- The roof of a benchtop laboratory cabinet. It keeps drips and dust off fluid fittings and mains electrics, and it is in full view.
- Datum, mm: x from the cabinet's middle, y rearward from the lowest shelf's wall, z from the bench.
- It goes over side panels at x = ±258, a front fascia at y = −159 and a rear face at y = 250. The fascia ends at z = 685, the sides at z = 681 but for their tabs, which reach z = 685. The rear cover ends at z = 676.5, and the roof must not come below that.
- It is held from below by 4.2 mm tapping screws: at (±230, 204) from tabs at z = 685, and at (±153, −146) from spacers that end at z = 693. It also rests at (±242, −45), z = 685.
- Fluid sockets stand up to z = 698, out to x = ±243 at y = −129.
- Highest point: z = 760.
- Flame-retardant; solvent splashes. 300 a year.

The roof needs screw bosses, rests and a closed surface over 526 × 421 mm. I mould it in PC-ABS V0, which puts them all in one piece. The mould is expensive for 300 a year; a formed sheet would be cheaper to tool but would need every boss glued in. DMF attacks PC-ABS, so the cap is painted. DMF softens common paints too: the paint must be a two-pack polyurethane, tried with DMF on a sample first, and splashes must be wiped off at once.

- The skirt reaches z = 677, overlapping the side panels by 4 mm, and their tabs and the fascia by 8 mm, with about 2 mm of air beside the panels.
- Walls are 3 mm, with 1.5° of draft on the skirt.
- The roof rises from eaves at z = 700 to a flat at z = 737. Liquid runs off its slopes, and the outermost sockets stay clear.
- Four bosses, 8.4 mm across at their ends, have 19 mm pilots for the tapping screws.
- Two thin ribs form the rests.
- Three ribs, 9 mm deep, stiffen the flat from below.

CAD program (build123d, mm):

```python
"""Cap."""

import math
from functools import cache
from build123d import *

STANDING = (Align.CENTER, Align.CENTER, Align.MIN)
BOTH = (-1, 1)
TAPPING_PILOT = 3.2
TOP_Z = 685
CAP_REST = (242, -45)
CAP_REAR_BOLT = (230, 204)
CAP_FRONT_BOLT = (153, -146)
CAP_HALF, CAP_Y, CAP_Z, CAP_EAVE, CAP_TOP = 263, (-165, 256), 677, 700, 737
CAP_FLAT, CAP_HIP, CAP_WALL, CAP_DRAFT = 86, 46, 3, 1.5
CAP_BOSS_D, CAP_BOSS_H, CAP_PILOT, CAP_FRONT_BOSS_Z, CAP_RIB_YS, CAP_RIB = 8.4, 38, 19, 693, (-70, 45, 150), (1.8, 9)


def level(z):
    return Plane.XY.offset(z)


def facing_right(x):
    """Sketches on it read (y, z)."""
    return Plane.YZ.offset(x)


CAP_REAR_BOLTS, CAP_FRONT_BOLTS, CAP_RESTS = [[(s * x, y) for s in BOTH] for x, y in (CAP_REAR_BOLT, CAP_FRONT_BOLT, CAP_REST)]


def roof(inset=0):
    """The cap's hipped roof as a solid, or with inset the room under it."""
    lean, mid, deep = (CAP_EAVE - CAP_Z) * math.tan(math.radians(CAP_DRAFT)), sum(CAP_Y) / 2, (CAP_Y[1] - CAP_Y[0]) / 2
    with BuildPart() as solid:
        for plane, centre, half, flat, mode in ((Plane.XZ, 0, CAP_HALF, CAP_FLAT, Mode.ADD), (Plane.YZ, mid, deep, deep - CAP_HIP, Mode.INTERSECT)):
            with BuildSketch(plane):
                side = [(half + lean, 2 * CAP_Z - CAP_EAVE), (half - lean, CAP_EAVE), (flat, CAP_TOP)]
                Polygon(*[(centre + x, z) for x, z in side], *[(centre - x, z) for x, z in side[::-1]], align=None)
                if inset:
                    offset(amount=-inset, kind=Kind.INTERSECTION)
            extrude(amount=2 * CAP_HALF, both=True, mode=mode)
        split(bisect_by=level(CAP_Z))
        fillet([e for e in solid.edges() if e.center().Z > CAP_Z + 1], CAP_WALL + 1 - inset)
    return solid.part


@cache
def cap_room():
    """What the core leaves empty: the room, less bosses and ribs."""
    with BuildPart() as room:
        add(roof(CAP_WALL))
        with Locations(*[(x, y, TOP_Z) for x, y in CAP_REAR_BOLTS], *[(x, y, CAP_FRONT_BOSS_Z) for x, y in CAP_FRONT_BOLTS]):
            Cone(CAP_BOSS_D / 2, CAP_BOSS_D / 2 + 0.5, CAP_BOSS_H, align=STANDING, mode=Mode.SUBTRACT)
            Cone(TAPPING_PILOT / 2 + 0.1, TAPPING_PILOT / 2 - 0.1, CAP_PILOT, align=STANDING)
        with BuildSketch(level(TOP_Z)):
            with Locations(*CAP_RESTS):
                Rectangle(CAP_RIB[0], 20)
        extrude(amount=CAP_BOSS_H, taper=-0.6, mode=Mode.SUBTRACT)
        for y in CAP_RIB_YS:
            with BuildSketch(facing_right(0)):
                with Locations((y, CAP_TOP - CAP_WALL - CAP_RIB[1])):
                    Trapezoid(CAP_RIB[0] + 0.1, 2 * CAP_RIB[1], 89, rotation=180, align=(Align.CENTER, Align.MAX))
            extrude(amount=CAP_HALF, both=True, mode=Mode.SUBTRACT)
    return room.part


@cache
def make_cap():
    with BuildPart() as cap:
        add(roof())
        add(cap_room(), mode=Mode.SUBTRACT)
    return cap.part


result = make_cap()
```
